Please design the bobbin of a hand-cranked yarn winder. Yarn winds on it into a ball up to 100 mm across and 55 mm high, which the user then pulls off over the top. The ball must stand on something flat and feed from its centre, and the first end of yarn has to be held at the start.

With z = 0 at the bobbin's lowest rim, it sits on a holder: a tapered spigot of radius 19.1 mm at z = 0 and 18.0 mm at its top, z = 31. Two opposite lugs stick out to radius 23.2 mm. They are 9 mm wide and 2.1 mm thick, with their tops at z = 5. The bobbin must lock on these by hand, without tools, and hold against 0.05 N m of yarn drag, which turns it clockwise seen from above. The machine's housing passes under the tilted rim, so keep within a radius of 55 mm. Inside the rim, a fixed post and its pinion reach up to z = 1.7 between radii of 31 and 38 mm, and the bobbin must turn clear of them.

100,000 a year. The toolroom wants no side cores.

Yarn must slide off and the lock must spring, and injection-moulded ABS does both. The barrel is 42 mm across at the flange and tapers 2 degrees a side. Sixteen thin ribs, 0.8 mm proud at the neck and running out near the flange, keep most of the yarn off the skin.

The flange is 100 mm across, as wide as the ball, and rises to a flat top. At 84 mm the bobbin leaves room above a 55 mm ball. A V-shaped slot across the dished top narrows from 2.2 to 0.4 mm and pinches the yarn's end.

Inside, the 2 mm wall clears the spigot by 0.15 mm. The barrel's foot rests on the lugs. Under the flange hang two springy ledges, 1.8 mm thick, each with a 0.7 mm bump and an end wall. A twist carries the lugs past the bumps to the walls, and yarn drag keeps them there. Windows in the flange let the mould's steel reach the ledges, so no side core is needed.

The part in FreeCAD (millimetres):

```python
"""Bobbin."""

import FreeCAD as App
import Part
from FreeCAD import Vector
from math import atan, degrees, radians, sqrt, tan

WALL = 2
END_PLAY = 0.2
BAYONET_W = 9
BAYONET_T = 2.1
FLANGE_R, FLAT_R, FLANGE_H, RING_R = 50, 42.5, 7, 31.5
BARREL_R, BARREL_TAPER, NECK_Z, TOP_R, BOBBIN_H, DISH = 21, 2, 76, 17.5, 84, 7
RIBS, RIB_H, RIB_END_Z, SLOT_W = 16, 0.8, 16, 2.2
WINDOW_W, WINDOW_ARC, ARROW_R = 6.5, 66, 36
FINGER_T = 1.8
FINGER_ARC = 56
FINGER_ROOT = 8
BUMP_H = 0.7
FINGER_Z = FLANGE_H - WALL - BAYONET_T - END_PLAY
LOCK_TURN = 90 + WINDOW_ARC / 2 - degrees(atan(BAYONET_W / 2 / BARREL_R)) - 1  # locked, against the ends of the windows

ORIGIN, UP = Vector(0, 0, 0), Vector(0, 0, 1)


def barrel_r(z):
    """The bobbin's barrel, outside, at a height above the rim."""
    return BARREL_R - (z - FLANGE_H) * tan(radians(BARREL_TAPER))


def polygon(points):
    """A closed wire through the points."""
    return Part.makePolygon(points + points[:1])


def circle_at(shape, point):
    """The circular edge that starts at a point."""
    return [e for e in shape.Edges if len(e.Vertexes) == 1 and e.Vertexes[0].Point.isEqual(point, 1e-5)]


def bobbin_body(inset=0):
    """The bobbin as a solid of revolution, or what lies so far inside its skin."""
    flat, foot = FLANGE_H - inset, BOBBIN_H - DISH - inset
    root = barrel_r(flat) - inset
    top, top_r = BOBBIN_H - 2 * inset, TOP_R - 0.7 * inset

    # the dish is part of a sphere, rounded where it meets the top
    depth = top - foot
    dish_r = ((top_r - 1) ** 2 + depth ** 2) / (2 * depth)
    centre = Vector(0, 0, foot + dish_r)
    lip_r = 0.4
    lip = Vector(sqrt((dish_r + lip_r) ** 2 - (centre.z - top + lip_r) ** 2), 0, top - lip_r)
    inward = (centre - lip).normalize()
    lip_start = lip + Vector(0, 0, lip_r)
    lip_middle = lip + (Vector(0, 0, 1) + inward).normalize() * lip_r
    lip_end = lip + inward * lip_r
    dish_middle = centre + (Vector(0, 0, -1) - inward).normalize() * dish_r

    points = [
        (0, foot),
        (0, 0),
        (FLANGE_R - 1.2 * inset, 0),
        (FLANGE_R - 1.2 * inset - 0.1, 0.6),
        (FLAT_R - 0.4 * inset, flat),
        (root, flat),
        (barrel_r(NECK_Z) - inset, NECK_Z),
        (barrel_r(NECK_Z) - inset - 0.25, NECK_Z + 0.25),
        (top_r, top),
    ]
    wall = Part.makePolygon([Vector(x, 0, z) for x, z in points] + [lip_start])
    rounding = Part.Arc(lip_start, lip_middle, lip_end).toShape()
    dish = Part.Arc(lip_end, dish_middle, Vector(0, 0, foot)).toShape()
    half = Part.Face(Part.Wire(wall.Edges + [rounding, dish]))
    body = half.revolve(ORIGIN, UP, 360)
    body = body.makeFillet(0.4, circle_at(body, Vector(top_r, 0, top)))
    return body.makeFillet(0.8, circle_at(body, Vector(root, 0, flat)))


def sector(points, start, arc):
    """A section (radius, z) swept through an arc from the angle start."""
    section = Part.Face(polygon([Vector(r, 0, z) for r, z in points]))
    return section.revolve(ORIGIN, UP, arc).rotated(ORIGIN, UP, start)


def yarn_slot():
    floor = BOBBIN_H - DISH + 0.3
    points = [(-0.2, floor), (0.2, floor), (SLOT_W / 2, BOBBIN_H), (-SLOT_W / 2, BOBBIN_H)]
    section = Part.Face(polygon([Vector(-BARREL_R, y, z) for y, z in points]))
    return section.extrude(Vector(2 * BARREL_R, 0, 0))


def windows():
    """The two windows, down to the fingers that the mould forms through them."""
    inner, outer = BARREL_R, BARREL_R + WINDOW_W
    points = [(inner + 0.25, FINGER_Z), (outer - 0.25, FINGER_Z), (outer, FLANGE_H + 0.5), (inner, FLANGE_H + 0.5)]
    return [sector(points, side - WINDOW_ARC / 2, WINDOW_ARC) for side in (90, 270)]


crests = ((NECK_Z, barrel_r(NECK_Z) + RIB_H), (RIB_END_Z, barrel_r(RIB_END_Z) + 0.05))
rib = Part.makeLoft([
    polygon([Vector(r, -0.25, z), Vector(r, 0.25, z), Vector(r - 1.5, 1, z), Vector(r - 1.5, -1, z)])
    for z, r in crests
], True)

# springy ledge, end wall and detent of the bayonet
inner, outer, low, end = BARREL_R + 0.3, BARREL_R + WINDOW_W - 0.5, FINGER_Z - FINGER_T, 90 + WINDOW_ARC / 2
ledge = sector([(inner, low), (outer, low), (outer, FINGER_Z), (inner, FINGER_Z)], end - FINGER_ARC, FINGER_ARC)
end_wall = sector([(inner + 0.05, low), (outer - 0.05, low), (outer, FLANGE_H - 1), (inner, FLANGE_H - 1)], end, FINGER_ROOT)
edge = -BAYONET_W / 2 - 0.05
bump = [(edge, FINGER_Z), (edge - BUMP_H, FINGER_Z + BUMP_H), (edge - 1.2, FINGER_Z + BUMP_H), (edge - 3, FINGER_Z)]
detent = Part.Face(polygon([Vector(inner, y, z) for y, z in bump])).extrude(Vector(2, 0, 0))
detent = detent.rotated(ORIGIN, UP, LOCK_TURN)
finger = ledge.fuse(end_wall).fuse(detent).removeSplitter()

bobbin = bobbin_body().cut(bobbin_body(WALL))
for i in range(RIBS):
    bobbin = bobbin.fuse(rib.rotated(ORIGIN, UP, i * 360 / RIBS))
for opening in (yarn_slot(), *windows()):
    bobbin = bobbin.cut(opening)
for turn in (0, 180):
    bobbin = bobbin.fuse(finger.rotated(ORIGIN, UP, turn))

# a fine ring, and arrows for the two ways of the twist
flange_top = Vector(0, 0, FLANGE_H)
ring = Part.makeCylinder(RING_R + 0.3, 0.2, flange_top).cut(Part.makeCylinder(RING_R - 0.3, 0.2, flange_top))
bobbin = bobbin.fuse(ring)
for side in (-1, 1):
    arrow = [
        Vector(side * (ARROW_R + u), v, FLANGE_H)
        for u, v in ((-1, -6), (1, -6), (1, 2), (2.2, 2), (0, 6), (-2.2, 2), (-1, 2))
    ]
    bobbin = bobbin.fuse(Part.Face(polygon(arrow)).extrude(Vector(0, 0, 0.2)))

result = bobbin.removeSplitter()
Part.show(result)
```
